Uprights join the floor plate of a driverless vehicle to the frame that carries its robot arm. Heights are from the top of the floor plate.

1. The foot stands on the flat steel plate. On the vehicle's flank the plate ends 0.5 mm or more short of the upright's side, and the edge of a side panel lies 1 mm off that side, just above the plate. A steel rail, 40 mm square, lies on top with its underside at 389 mm and its end flush with the upright's outer face.
2. A sheet panel lies against the outer face, from 4 mm up to past the joint with the rail. It has M6 nuts on the upright's centre line at 64 and 334 mm, and no screw may show from outside.
3. Load: 1.5 kN down or 1 kN up, with 150 N sideways at the top.
4. Indoors, with some coolant mist.
5. 400 a year.

The rail above is 40 mm wide, so a 40 mm square tube meets it flush and the top can be welded all round, with the seam on the outer face ground flush for the panel. The foot gets 3 mm fillets on three sides only: on the flank the plate leaves no ledge for one, and a bead would foul the side panel. I take S235 with a 3 mm wall, sawn square to 389 mm and powder coated after welding.

Strength isn't critical: 150 N × 389 mm at the foot makes about 13 MPa, and the upright load adds 4 MPa. The three fillets there stop where the flank's rounded corners begin and see about 65 MPa in all, which is still low for S235. The wall is there for stiffness and to bear screw heads.

The panel's screws have to come from inside. At 64 and 334 mm the outer wall has a 7 mm hole for the M6 shank. The inner wall has a 12 mm hole opposite, which lets the 10 mm head and the key through. The head then clamps on the outer wall alone, so tightening can't crush the tube. All holes are round and lie on one centre line, so a single drilling jig serves.

CAD program (OpenSCAD, mm):

```openscad
// Post.

$fn = 96;

DECK_Z = 595;
DECK_T = 10;
CHASSIS_Z = 128;
CHASSIS_T = 8;
TUBE = 40;
TUBE_WALL = 3;
ARM_PLATE_T = 20;
FLOOR_Z = CHASSIS_Z + CHASSIS_T;
FRAME_TOP = DECK_Z - DECK_T - ARM_PLATE_T;
END_SCREWS = [200, 470];
SCREW = 6;
HEAD = 10;
eps = 0.01;

module rounded_square(size, r) {
    offset(r = r) square(size - 2 * r, center = true);
}

// Down along -z from the face at z = 0.
module drill(diameter, depth) {
    translate([0, 0, -depth - eps]) cylinder(d = diameter, h = depth + 2 * eps);
}

// Along z from 0. At each of the stations a screw bears on the +x wall; its head goes in through the other.
module square_tube(length, stations, size, head) {
    difference() {
        linear_extrude(height = length)
            difference() {
                rounded_square(TUBE, 2 * TUBE_WALL);
                rounded_square(TUBE - 2 * TUBE_WALL, TUBE_WALL);
            }
        for (hole = [[1, size + 1], [-1, head + 2]], z = stations)
            translate([hole[0] * TUBE / 2, 0, z])
                rotate([0, hole[0] * 90, 0])
                    drill(hole[1], TUBE_WALL);
    }
}

module post() {
    square_tube(FRAME_TOP - TUBE - FLOOR_Z, [for (z = END_SCREWS) z - FLOOR_Z], SCREW, HEAD);
}

post();
```
